The rear panel closes a furnace's control cabinet and lets 17 cables in. 20 a year, indoors, dusty air.

Datum: the cabinet's middle, seen from the front, and the shop floor.
- The cabinet is 1,650 wide. Floor sheet's top at 172, roof's underside at 1,898. Side walls have 30 mm flanges against the panel.
- Four spacers, 30 across, at x = ±725 and heights 300 and 1,790, are welded on and carry 150 kg of equipment.
- An 8 mm plate, 1,500 × 90, is welded on behind, centred at 222. Cable glands are screwed into it, and their threads reach 12 mm in.
- Glands at height 222, thread at x: M60 at −695, 140; M40 at −560, −370, −180; M32 at −75, 210; M25 at 450, 570, 630; M20 at 260, 510; M16 at 70, 300, 335, 370, 405.

Nothing asks this panel to be more than a flat sheet. The side walls bring the flanges it is welded to, and the 8 mm plate behind holds the glands' threads. I laser-cut it from 2 mm DC01 and powder-coat it with the cabinet.

It measures 1,650 × 1,726 mm, so it fits between floor and roof and covers the side walls' flanges. Both sides exceed the 1,500 mm width of common stock sheet, so I order the DC01 cut from wider coil, at least 1,670 mm, and have it cut on a laser with a bed 2 m wide.

The glands reach 12 mm in, past the 8 mm plate, so they pass this sheet too. Each of the 17 holes is 2 mm wider than its thread. The glands then grip only in the thick plate, and a small error in welding it on does no harm. The narrowest strip between two holes is 17 mm, at the row of M16 glands.

The spacers' load comes in 100 mm from the side edges, where the side walls stiffen the sheet, so I add no ribs.

The part in build123d (millimetres):

```python
"""Back wall, drawn lying down: x from the cabinet's middle, y up from the shop floor, z from the outer face toward the front."""

from collections import namedtuple
from functools import cache
from build123d import *

CABINET_WIDTH = 1650
CABINET_HEIGHT = 1900
PLINTH = 170
SHEET = 2
ZONE_X = [190 * k - 560 for k in range(3)]
FAN_OUTPUT_X = -75
BREAKER_X = [330 + 60 * k for k in range(6)]
ZONE_FEEDERS, PUMP_FEEDERS = ("front zone", "middle zone", "rear zone"), ("boiler", "holding pump", "blower", "backing pump")
Entry = namedtuple("Entry", "thread x")
ENTRIES = {  # thread and x of each cable's gland
    "mains": Entry(60, -695), **{name: Entry(40, x) for name, x in zip(ZONE_FEEDERS, ZONE_X)}, "fan": Entry(32, FAN_OUTPUT_X), "earth": Entry(16, 70),
    "junction box": Entry(60, 140), "duct gauge": Entry(32, 210), "valve island": Entry(20, 260), "dump valve": Entry(16, 300),
    "backing gauge": Entry(16, 335), "ion gauge": Entry(16, 370), "riser gauge": Entry(16, 405),
    **{name: Entry(d, x) for name, d, x in zip(PUMP_FEEDERS, (25, 20, 25, 25), BREAKER_X[2:])}}
GLAND_Z = 222
HERE = (Pos(),)
CUT = Mode.SUBTRACT


def on(frames, places):
    return [frame * place for frame in frames for place in places]


def lifted(frames, z):
    return on(frames, [Pos(0, 0, z)])


def boss(d, z0, z1, at=HERE, mode=Mode.ADD):
    with Locations(*lifted(at, (z0 + z1) / 2)):
        Cylinder(d / 2, z1 - z0, mode=mode)


def bore(d, z0, z1, at=HERE):
    boss(d, z0, z1, at, CUT)


def block(x0, x1, y0, y1, z0, z1, at=HERE, mode=Mode.ADD):
    with Locations(*on(at, [Pos(x0, y0, z0)])):
        Box(x1 - x0, y1 - y0, z1 - z0, align=Align.MIN, mode=mode)


HALF = CABINET_WIDTH / 2
WALL_FOOT = PLINTH + SHEET
WALL_TOP = CABINET_HEIGHT - SHEET


@cache
def make_back_wall():
    with BuildPart() as part:
        block(-HALF, HALF, WALL_FOOT, WALL_TOP, 0, SHEET)
        for d, x in ENTRIES.values():
            bore(d + 2, 0, SHEET, [Pos(x, GLAND_Z)])
    return part.part


result = make_back_wall()
```
